In a small servo, a hardened steel pin, 1.5 mm in diameter, carries two gears between two glass-filled nylon mouldings. Each end of the pin needs a seat that holds its position.

What the seat must do:
- fit a round boss at least 4.1 mm across in either moulding, with no more than 2.5 mm of depth;
- let the pin slide in by hand but not rock, and pass right through at the lower end;
- take about 70 N sideways when the servo stalls;
- at the lower end, offer a flat face to a steel gear hub 2.4 mm across that turns on it, greased;
- stay in the nylon through vibration.

Two per servo make 200,000 a year.

A pin standing straight in nylon would press 70 N onto 1.5 x 2 mm, or 23 MPa, and would take its fit from a moulded hole. A brass bush spreads the load over a wider face and gives a reamed bore.

It is turned from free-cutting C360 bar: 2.5 mm outside, 2 mm long, which leaves at least 0.8 mm of nylon round it. The bore is 1.505 mm, so the pin slides in with 0.005 mm of play, and it runs right through.

The end face also serves as the thrust face for the gear's hub, and greased steel on brass runs well there. A knurl on the outside stands proud and bites into the nylon; it is drawn as a plain cylinder. All edges have a 0.1 mm chamfer. Both ends are alike, so one bush serves both mouldings and cannot go in the wrong way round.

CAD program (OpenSCAD, mm):

```openscad
// Pin seat.

$fn = 96;

edge_break = 0.1;
pin_d = 1.5;
seat_d = 2.5;
seat_play = 0.005;
seat_h = 2;

module seat() {
    r_in = (pin_d + seat_play) / 2;
    r_out = seat_d / 2;

    rotate_extrude()
        polygon([
            [r_in + edge_break, 0],
            [r_out - edge_break, 0],
            [r_out, edge_break],
            [r_out, seat_h - edge_break],
            [r_out - edge_break, seat_h],
            [r_in + edge_break, seat_h],
            [r_in, seat_h - edge_break],
            [r_in, edge_break]
        ]);
}

seat();
```
